A brass tube, 4.8 mm outside, hangs in a lighter's petrol tank and keeps a coil spring dry. This part closes its lower end for good and carries the spring, which is 3.1 mm thick and pushes outward with up to 25 N. The tube's end is reamed to 3.5 mm for a depth of 4 mm, and narrows to 3.3 mm above. The spring must stand 3 mm in from the tube's end. By the time the part goes in, the spring is in place and the tube's upper end is soldered, so heat isn't allowed. 20,000 a year.

Without heat, and with petrol that attacks many glues, a press fit is the simplest seal. The shank is 3.58 mm thick, 0.08 mm more than its seat, so it stretches the tube and stays tight over the scatter of both sizes. About 2.5 mm of full shank gives 27 mm² of contact, and 25 N asks less than 1 MPa of grip from it. I expect it to hold several hundred newtons, to be tested.

The last 0.5 mm tapers to 3.3 mm, so that the plug enters straight against the spring. Its flat end is the spring's seat. A head 4.2 mm wide and 0.6 mm high stops against the tube's end, which sets the 3 mm without a gauge and stays inside the tube's outline.

The plug is headed in C260 brass in one blow, and the die sizes the shank.

The part in CadQuery (millimetres):

```python
"""Spring plug."""

import cadquery as cq

WELL_BORE = 3.3
PLUG_D = 3.58
PLUG_L = 3
PLUG_LEAD = 0.5
PLUG_HEAD_D = 4.2
PLUG_HEAD_H = 0.6
PLUG_HEAD_R = 0.2

result = (
    cq.Workplane("XZ")
    .moveTo(0, -PLUG_HEAD_H)
    .lineTo(PLUG_HEAD_D / 2 - PLUG_HEAD_R, -PLUG_HEAD_H)
    .tangentArcPoint((PLUG_HEAD_D / 2, -PLUG_HEAD_H + PLUG_HEAD_R), relative=False)
    .lineTo(PLUG_HEAD_D / 2, 0)
    .lineTo(PLUG_D / 2, 0)
    .lineTo(PLUG_D / 2, PLUG_L - PLUG_LEAD)
    .lineTo(WELL_BORE / 2, PLUG_L)
    .lineTo(0, PLUG_L)
    .close()
    .revolve(360, (0, 0, 0), (0, 1, 0))
)
```
